- Turns a toy motor's drive through a right angle, slows it 3:1 and passes it to the next wheel.
- Runs loose on a 2 mm steel shaft that itself turns at 170 rpm. Distances x run along this shaft from the gearbox's centre plane, in mm.
- Shaft collar, 4.2 across, ends at x 11.0; the case wall stands at x 16.2.
- Motor pinion: acetal, 8 teeth, module 0.5, tip radius 2.6, root 1.55. Its axis crosses the shaft's at x 8.5, and it reaches from 8.4 to 3.4 from the shaft's axis.
- Driven wheel: acetal, 32 teeth, module 0.5, 20°, shift −0.35, tip radius 8.45, on a parallel axis 9.95 away, x 13.2 to 15.6. Its neck, 5.5 across, runs inward from there.
- About 2,700 rpm both ways, 2.1 mN·m at most; greased, indoors.
- 200,000 a year.

Two sets of teeth must turn as one between a collar and a wall 5.2 mm apart, so I mould them in one piece. PA6 runs well against the acetal of both neighbours.

For 3:1 the disc carries 24 face teeth, 1 mm high, between radii 5.8 and 6.9 mm. Their tips lie at x 10.3, 0.25 mm clear of the motor pinion's root, and the disc's face at 11.3 clears its tips by 0.2 mm. The disc is 14 mm across, which leaves about 0.2 mm to the driven wheel's neck.

Behind it stands a pinion of 8 teeth, 3.65 mm long. It overlaps the 2.4 mm wheel at both ends. A shift of +0.35 matches the wheel and thickens the tooth roots.

The bore is 2.1 mm. The face teeth push the gear outward, against the case wall. A small raised land faces the collar, and the end play is 0.2 mm in all. At 2.1 mN·m the pinion's teeth carry only about 1 N.

The part in CadQuery (millimetres):

```python
"""Crown gear. Its z is the brief's x: along the shaft, outward from 0 at the gearbox's centre plane."""

import math
import cadquery as cq

MODULE, PRESSURE_ANGLE, SHIFT, BACKLASH = 0.5, 20, 0.35, 0.1
PINION_TEETH = 8
CROWN_TEETH = 24
PINION_TIP, PINION_ROOT = 2.63, 1.45  # radii of the long spur teeth
RUN_D = 2.1
COLLAR_X = (10.2, 11)
CROWN_X = (10.3, 11.3, 12.5, 16.15)
CROWN_R, CROWN_TOOTH = (5.8, 6.9), (0.38, 1.1)  # inner and outer radius; tip and root width
COLLAR_D = 4.2


def bore(d, z, lead_in=0.3):
    """A hole from z[0] to z[1] with a chamfered mouth."""
    r = d / 2
    return (
        cq.Workplane("XZ")
        .polyline([(0, z[0]), (r + lead_in, z[0]), (r, z[0] + lead_in), (r, z[1]), (0, z[1])])
        .close()
        .revolve(360, (0, 0), (0, 1))
    )


def spur_tooth(teeth, shift, tip, root, span):
    """An involute tooth on +x over the span z."""
    pitch, angle = MODULE * teeth / 2, math.radians(PRESSURE_ANGLE)
    base = pitch * math.cos(angle)
    thick = MODULE * (math.pi / 2 + 2 * shift * math.tan(angle)) - BACKLASH / 2

    def flank(r, way):
        roll = math.acos(min(base / r, 1))
        half = thick / (2 * pitch) + math.tan(angle) - angle - math.tan(roll) + roll
        return r * math.cos(half), way * r * math.sin(half)

    start = max(base, root)
    middle = (start + tip) / 2
    return (
        cq.Workplane("XY", origin=(0, 0, span[0]))
        .moveTo(*flank(root - 0.2, -1))
        .lineTo(*flank(start, -1))
        .threePointArc(flank(middle, -1), flank(tip, -1))
        .threePointArc((tip, 0), flank(tip, 1))
        .threePointArc(flank(middle, 1), flank(start, 1))
        .lineTo(*flank(root - 0.2, 1))
        .close()
        .extrude(span[1] - span[0])
    )


def add_teeth(body, tooth, count):
    """The body with count teeth around z, turned by half a pitch."""
    for i in range(count):
        body = body.union(tooth.rotate((0, 0, 0), (0, 0, 1), (i + 0.5) * 360 / count))
    return body


def make_crown_gear():
    tips, face, back, end = CROWN_X
    collar = COLLAR_X[1] + 0.15
    tip_w, root_w = CROWN_TOOTH
    crown_tooth = (
        cq.Workplane("YZ")
        .workplane(offset=CROWN_R[0])
        .polyline([(tip_w / 2, tips), (root_w / 2, face), (-root_w / 2, face), (-tip_w / 2, tips)])
        .close()
        .extrude(CROWN_R[1] - CROWN_R[0])
    )
    pinion_tooth = spur_tooth(PINION_TEETH, SHIFT, PINION_TIP, PINION_ROOT, (back, end))

    gear = cq.Workplane("XY", origin=(0, 0, face)).circle(CROWN_R[1] + 0.1).extrude(back - face)
    gear = add_teeth(gear, crown_tooth, CROWN_TEETH)
    gear = gear.union(cq.Workplane("XY", origin=(0, 0, collar)).circle(COLLAR_D / 2).extrude(face - collar))
    gear = gear.union(cq.Workplane("XY", origin=(0, 0, back)).circle(PINION_ROOT).extrude(end - back))
    gear = add_teeth(gear, pinion_tooth, PINION_TEETH)
    return gear.cut(bore(RUN_D, (collar, end)))


result = make_crown_gear()
```
